Each upright of a router's gantry, a 15 mm steel wall, needs a seat on its top edge for the crossbeam. The beam's foot is a plate of 146 x 190 mm with four M10 threads, 70 mm apart across the machine and 90 mm along it; their centre lies 58 mm outside the wall's outer face. Cables rise through a 40 mm hole at that centre. Two 10 mm gussets on the wall, 80 mm to each side of the centre, support the seat from below. It carries about 1.2 kN of weight, and 470 N along the machine that acts some 200 mm lower. The rails set the uprights' span, which can differ from the beam's by a millimetre, yet the beam must end up square and stay so. 300 a year.

The seat has to be flat and level after welding, which pulls any plate out of true. So it is laser cut from 20 mm S235, welded to wall and gussets, stress relieved, and only then milled to 15 mm, parallel to the upright's foot.

Its outline is that of the beam's foot, 146 x 190 mm, and reaches from the wall's inner face out over both gussets. The four bolt holes are 12.5 mm for M10, which lets the beam shift 1.25 mm each way to find the span that the rails give.

Such holes cannot hold the beam square by themselves. Once it is set, two 8 mm dowel holes, 120 mm apart, are reamed through this plate and the beam's foot together. The 40 mm hole in the middle passes the cables.

CAD program (OpenSCAD, mm):

```openscad
// Neck plate. Its wide holes let the beam find the span that the rails give.

$fn = 96;

WALL_T = 15;  // the upright's wall, which carries the plate
HOOD_X = 131;
PAD_T = 15;
PAD = [HOOD_X + WALL_T, 190];
PAD_R = 3;
PAD_HOLES = [70, 90];
PAD_DOWELS = 120;
DOWEL_D = 8;
NECK_HOLE = 12.5;
PAD_PORT = 40;
SIDES = [-1, 1];
eps = 0.01;

module hole(d) {
    translate([0, 0, -eps])
        cylinder(d = d, h = PAD_T + 2 * eps);
}

difference() {
    linear_extrude(PAD_T)
        offset(r = PAD_R)
            square([PAD[0] - 2 * PAD_R, PAD[1] - 2 * PAD_R], center = true);

    for (a = SIDES, b = SIDES)
        translate([a * PAD_HOLES[0] / 2, b * PAD_HOLES[1] / 2, 0])
            hole(NECK_HOLE);

    // for ISO 2338 dowels, reamed through both plates once the beam is squared
    for (b = SIDES)
        translate([0, b * PAD_DOWELS / 2, 0])
            hole(DOWEL_D);

    // cable port
    hole(PAD_PORT);
}
```
